- Purpose: carry a drone's battery lead and two thin harnesses across its electronics bay, and stop a 30 N tug on the lead before it reaches the solder.
- Datum: the upper plate's underside, midway between two posts that stand 12.75 mm to each side, 5.5 mm across at the top.
- Battery lead: two 3 mm wires side by side, running fore and aft, centre 4.4 mm down. A sleeve adds 0.3 mm around them from 2.5 mm aft.
- Harnesses: bundles about 2 mm thick, 6.3 mm to each side, 3 mm down. One comes with plugs fitted and can't be threaded.
- A capacitor lies 9.1 mm down and ends 3 mm aft.
- The upper plate goes on last.
- 2.5 mm cable ties are at hand.
- 2,000 pieces a year.

Plugs that are already fitted rule out closed holes, so the bridge has slots open at the top, which the upper plate shuts.

It is a TPU moulding, 8.5 mm deep to stay above the capacitor. Two sleeves, bored 5.2 mm at the top, grip the 5.5 mm posts, and a web up to 4 mm thick joins them. At their floors the middle slot is 6 mm wide for the two wires, the outer ones 2.4 mm. Their mouths flare so that wires drop in.

A tongue runs 9 mm aft under the sleeved lead, 6.6 mm wide and 2.3 mm thick. A cable tie binds the lead to it, and ears 9.4 mm wide at its end stop the tie from sliding off. The tie is 1 mm thick and passes 9.5 mm down, so it must sit against the ears, behind the capacitor. A 30 N pull bends the web most at the outer slots, where 4.3 mm of its height is left: 15 x 7.65 = 115 N mm, or 10 MPa. The tongue is stressed harder, as the lead pulls 2.95 mm above its middle: 30 x 2.95 = 89 N mm, or 15 MPa, and 2 MPa of tension besides. Moulding grades of TPU break at 30 MPa or more, so both hold. The bridge will give by some millimetres, so the wires need slack before the solder. That and the tie's grip are to be tested.

Each sleeve carries a fin pointing aft. Nothing is undercut, so the mould simply opens and shuts. But soft TPU clings to walls parallel to its travel, so all have 1° of draft. Walls that draw in only toward the bottom would lock the mould over the tongue, and only toward the top they would lose 0.15 mm a side there, so the mould parts level with the tongue's upper face, and steps up only under the fins. From there the outer walls draw in by 0.11 mm toward the top and 0.04 mm toward the bottom, which leaves the web 3.8 and 3.9 mm thick there. The slots widen upward from their floors. The bores widen downward, from 5.2 to 5.5 mm, so that they grip the posts at the top.

CAD program (build123d, mm):

```python
"""Lead bridge. Hangs on the middle standoffs. The battery lead and two harnesses are laid into its slots, which the top plate shuts,
and the lead is tied down on its tongue; z = 0 is the top plate's underside."""

import math
from build123d import *

ARM_Z = 5
ARM_T = 4
PLATE_T = 2
BAY_H = 25
DECK_Z = ARM_Z + ARM_T
BAY_Z = DECK_Z + PLATE_T
TOP_Z = BAY_Z + BAY_H
POST_X = 12.75
MID_Y = 26
TPU_GRIP = 0.3  # by which a TPU seat is smaller than what it holds
POST_D = 5.5
SLEEVE_BORE = POST_D - TPU_GRIP
LEAD_Z = 31.6
LEAD_WIRE = 3
LEAD_NECK = (28.5, 35)  # the braid lies flat on the wires here, under the cable tie
TIE_Y = 30.8
TIE_W = 2.5
WRAP_T = 0.3
DOWN = (Align.CENTER, Align.CENTER, Align.MAX)


def path(corners, radius=0, closed=True):
    """Lines through the corners (x, y) or (x, y, radius), joined by tangent arcs."""
    points, turns = [Vector(c[0], c[1]) for c in corners], []
    for k, (corner, p) in enumerate(zip(corners, points)):
        r = corner[2] if len(corner) > 2 else radius
        a, b = (points[k - 1] - p).normalized(), (points[(k + 1) % len(points)] - p).normalized()
        half = math.radians(a.get_angle(b)) / 2
        if r == 0 or half > 1.57 or not closed and k in (0, len(points) - 1):
            turns.append((p, None, p))
        else:
            turns.append((p + a * (r / math.tan(half)), p + (a + b).normalized() * (r / math.sin(half) - r), p + b * (r / math.tan(half))))
    edges = []
    for k, (start, middle, end) in enumerate(turns):
        if middle is not None:
            edges.append(Edge.make_three_point_arc(start, middle, end))
        onward = turns[(k + 1) % len(turns)][0]
        if (closed or k < len(turns) - 1) and (onward - end).length > 1e-6:
            assert (onward - end).dot(points[(k + 1) % len(points)] - points[k]) > 0, f"radii overlap after {corners[k]}"
            edges.append(Edge.make_line(end, onward))
    return Wire(edges)


def outline(corners, radius=0):
    """The face inside a closed path; its normal is +z."""
    area = sum(a[0] * b[1] - b[0] * a[1] for a, b in zip(corners, [*corners[1:], corners[0]]))
    return Face(path(corners if area > 0 else corners[::-1], radius))


def across_y(half):
    """A half outline and its mirror image across the y axis."""
    return [*half, *((-c[0], *c[1:]) for c in reversed(half))]


def pairs(*ys):
    return [(side * POST_X, y) for y in ys for side in (-1, 1)]


BRIDGE_H, BRIDGE_T, HARNESS_X, HARNESS_Z = 8.5, 4, 6.3, 33
BRIDGE_SLOTS = [(0, LEAD_Z - LEAD_WIRE / 2, 2 * LEAD_WIRE), (-HARNESS_X, HARNESS_Z - 1.2, 2.4), (HARNESS_X, HARNESS_Z - 1.2, 2.4)]  # x, floor and width
TONGUE_W, TONGUE_EARS, TONGUE_TOP = 2 * (LEAD_WIRE + WRAP_T), 9.4, LEAD_Z - LEAD_WIRE / 2 - WRAP_T

PARTING = TONGUE_TOP - TOP_Z  # the mould parts level with the tongue's upper face
DRAFT = math.tan(math.radians(1))  # soft TPU clings to walls without it


def inset(z):
    """How far the outer walls have drawn in at this height."""
    return DRAFT * abs(z - PARTING)


def wall(width, x=0):
    """An upright wall's section: full width at the parting, narrower above and below."""
    return outline([(x + c[0], c[1]) for c in across_y([(width / 2 - inset(z), z) for z in (0, PARTING, -BRIDGE_H)])])


def tongue(z):
    """The tongue's plan at this height."""
    d = inset(z)
    neck, end = TIE_Y + TIE_W / 2 + 0.1 - MID_Y + d, LEAD_NECK[1] - MID_Y - d
    w, ears = TONGUE_W / 2 - d, TONGUE_EARS / 2 - d
    return outline(across_y([(w, 0, 0), (w, neck, 0), (ears, neck), (ears, end)]), 0.5 - d).moved(Pos(0, 0, z))


with BuildPart() as bridge:
    with Locations(pairs(0)):
        Cone(4, 4 - inset(0), -PARTING, align=DOWN)
    with Locations([(x, y, PARTING) for x, y in pairs(0)]):
        Cone(4 - inset(-BRIDGE_H), 4, PARTING + BRIDGE_H, align=DOWN)
    extrude(Plane.YZ * wall(BRIDGE_T), POST_X, both=True)
    loft([tongue(-BRIDGE_H), tongue(PARTING)], ruled=True)
    for x in (-POST_X - 2.2, POST_X + 2.2):
        with BuildPart():
            extrude(Plane.XZ * wall(2, x), 10, both=True)
            extrude(Plane.YZ * outline([(0, 0), (7.5 - 2 * DRAFT, 0), (7.5, -2), (3.5, -BRIDGE_H + 1), (0, -BRIDGE_H + 1)]), 20, both=True, mode=Mode.INTERSECT)
    with Locations(pairs(0)):
        Cone(SLEEVE_BORE / 2 + DRAFT * BRIDGE_H, SLEEVE_BORE / 2, BRIDGE_H, align=DOWN, mode=Mode.SUBTRACT)  # tightest at the top, where the posts are thickest
    for x, floor, width in BRIDGE_SLOTS:
        way = outline([(x + c[0], *c[1:]) for c in across_y([(width / 2, floor - TOP_Z, 1.1), (width / 2 + DRAFT * (TOP_Z - 0.4 - floor), -0.4), (width / 2 + 0.4, 0)])])
        extrude(Plane.XZ * way, BRIDGE_T / 2, both=True, mode=Mode.SUBTRACT)

result = bridge.part
```
